A wheeled tower stands on a flat deck of 5 mm 304 stainless plate, with an arm to a leg at each corner. The arm alone would bend when a caster hits a sill. Design the piece that reinforces it from below.

Datum: the leg's axis, at the deck's underside, with +x and +y pointing outwards.

- The leg is 42 mm in diameter with a 4 mm wall at its top. It is attached under this piece and can be cut to length.
- The arm's flanks run from (-19, -123) and (-80, -27) and touch a 42 mm circle round the datum. Beyond those points the deck's edges run parallel to the axes.
- A box is raised from below; its rim ends at y = -82.
- Load: 700 N, horizontal and towards the deck's middle, 127 mm below the deck.
- It is wiped with disinfectant.
- Two corners are left-handed and two right-handed; 600 pieces a year.

The blow puts 700 × 127 = 89 N m into the arm. At the leg's inner edge the arm is 59 mm wide, and 5 mm plate alone would see about 360 MPa. A 6 mm plate of 304 welded beneath raises the section modulus from 246 to about 870 mm³, and the stress falls to about 102 MPa in plain bending.

Along the arm the outline runs 10 mm inside the deck's edge, which leaves a ledge for a fillet weld. Its tip is a 42 mm disc that matches the leg and lies flush with the arm's end. Radii of 40 mm lead from the disc into the flanks, so there is no sharp notch where the moment enters.

From the arm, a strip 40 mm wide runs along the deck's end to 164 mm from the leg and spreads the load into the plate. It stops 5 mm short of the box's rim. The piece is flat and laser cut, so turning it over gives the other hand.

The model, in OpenSCAD:

```openscad
/* Corner pad. Doubles an arm from its leg (the origin) to the deck's full width, for the blow of a caster against a sill. Drawn upwards from its underside at z = 0, so the deck's underside is at z = 6. Turned over, it fits the other hand. */

$fn = 180;

LEG_X = 264;
LEG_Y = 323;
LEG_D = 42;
DECK_W = 490;
DECK_L = 592;
// where the arms leave the end and side edges
ARM_ROOT_X = 184;
ARM_ROOT_Y = 200;
ARM_BLEND = 80;
BACKING_T = 6;  // the pad's thickness
// the pads under the arms
PAD_INSET = 10;
PAD_END = 100;
PAD_GAP = 5;
PAD_CORNER = 5;
PAD_NECK = 40;
BOX_RIM = 482;

// The deck with straight sides and ends, and the arm that tapers to this pad's leg.
module deck() {
    square([DECK_W, DECK_L], center = true);
    hull() {
        polygon([
            [DECK_W / 2, ARM_ROOT_Y],
            [DECK_W / 2, DECK_L / 2],
            [ARM_ROOT_X, DECK_L / 2]
        ]);
        translate([LEG_X, LEG_Y]) circle(d = LEG_D);
    }
}

// The deck's outline, blended at the arm's roots and then inset.
module inset_deck() {
    offset(r = -ARM_BLEND - PAD_INSET) offset(delta = ARM_BLEND) deck();
}

module plan() {
    // necks between the arm and the round end at the leg
    offset(r = -PAD_NECK) offset(delta = PAD_NECK) {
        offset(r = PAD_CORNER) offset(delta = -PAD_CORNER)
            intersection() {
                translate([-LEG_X, -LEG_Y]) inset_deck();
                translate([PAD_END - LEG_X, BOX_RIM / 2 + PAD_GAP - LEG_Y])
                    square([DECK_W, DECK_L]);
            }
        circle(d = LEG_D);
    }
}

linear_extrude(height = BACKING_T) plan();
```
